A folded sheet-metal deck covers electronics on a flat plate outdoors, and rain must stay out of the joint. The deck's walls, 2 mm thick, form a rectangle of 911 × 330 mm outside. Measured from its front, screw flanges 24 mm wide run along both sides from 140 mm to the rear. M5 screws stand at 205, 429 and 895 mm, 180 mm either side of the centreline, and hold the deck 2 mm above the plate. Another cover begins 1 mm ahead of the front wall. The plate is at least 378 mm wide at the flanges, but narrows to 356 mm between 655 and 855 mm. The seal will be opened for service. 150 a year.

Thin folded walls are never quite flat, so the joint gets soft closed-cell foam, which does not soak up water. It is 3 mm thick and squeezed to 2 mm.

The band reaches 6 mm inside the walls' outer faces and 4 mm outside them, so a wall set slightly off still stands on foam. At the front it ends flush with the wall, because the next cover is only 1 mm away. Along the flanges it widens to their full 24 mm, which keeps them level when the screws are tightened. Six 11 mm holes pass the screws. Two M5 washers, each 10 mm across and 1 mm thick, lie in every hole and set the gap of 2 mm; that takes twelve washers. In 6 mm holes, which pass only the screws, nothing would stop them at 2 mm: a tightened M5 screw pulls with over 1 kN and crushes soft foam nearly flat around it. The larger holes still leave 3.5 mm of foam to the flanges' outer edge.

Where the plate narrows for the wheels, the gasket follows its edge and does not hang over. It is glued to the plate only, so it stays in place when the deck comes off.

It is one closed frame without joints, laser-cut from sheet, so no cutting die has to be paid for.

The part in CadQuery (millimetres):

```python
"""Deck gasket. x runs to the rear, and x = 0 lies 305 mm behind the deck's front; z = 0 is the plate's top."""

import cadquery as cq

WHEELBASE = 900
REAR_X = WHEELBASE / 2
SIDES = (-1, 1)  # left, right
DECK_X = (-305, 606)
DECK_HALF = 165
DECK_FOOT, DECK_FOOT_X = 24, (-165, 190)
GASKET_T = 3
DECK_SCREWS = [(x, side * 180) for x in (-100, 124, 590) for side in SIDES]

(x0, x1), y, out, within = DECK_X, DECK_HALF, 4, 6  # how far it stands outside and inside the walls' faces
half = [
    (x0, y + out),
    (DECK_FOOT_X[0], y + out),
    (DECK_FOOT_X[0], y + DECK_FOOT),
    # the plate's edge draws in beside the rear wheels
    (REAR_X - 115, y + DECK_FOOT),
    (REAR_X - 100, 178),
    (REAR_X + 100, 178),
    (REAR_X + 115, y + DECK_FOOT),
    (x1 + out, y + DECK_FOOT),
]

opening = (
    cq.Workplane("XY")
    .center((x0 + x1) / 2, 0)
    .rect(x1 - x0 - 2 * within, 2 * (y - within))
    .extrude(GASKET_T)
    .edges("|Z")
    .fillet(4)
)

# in each, two M5 washers of 10 x 1 stop the deck 2 above the plate
screw_holes = cq.Workplane("XY").pushPoints(DECK_SCREWS).circle(11 / 2).extrude(GASKET_T)

result = (
    cq.Workplane("XY")
    .polyline(half + [(u, -v) for u, v in half[::-1]])
    .close()
    .extrude(GASKET_T)
    .edges("|Z")
    .edges(cq.selectors.BoxSelector((REAR_X - 120, -200, -1), (REAR_X + 120, 200, GASKET_T + 1)))
    .fillet(10)
    .cut(opening)
    .cut(screw_holes)
)
```
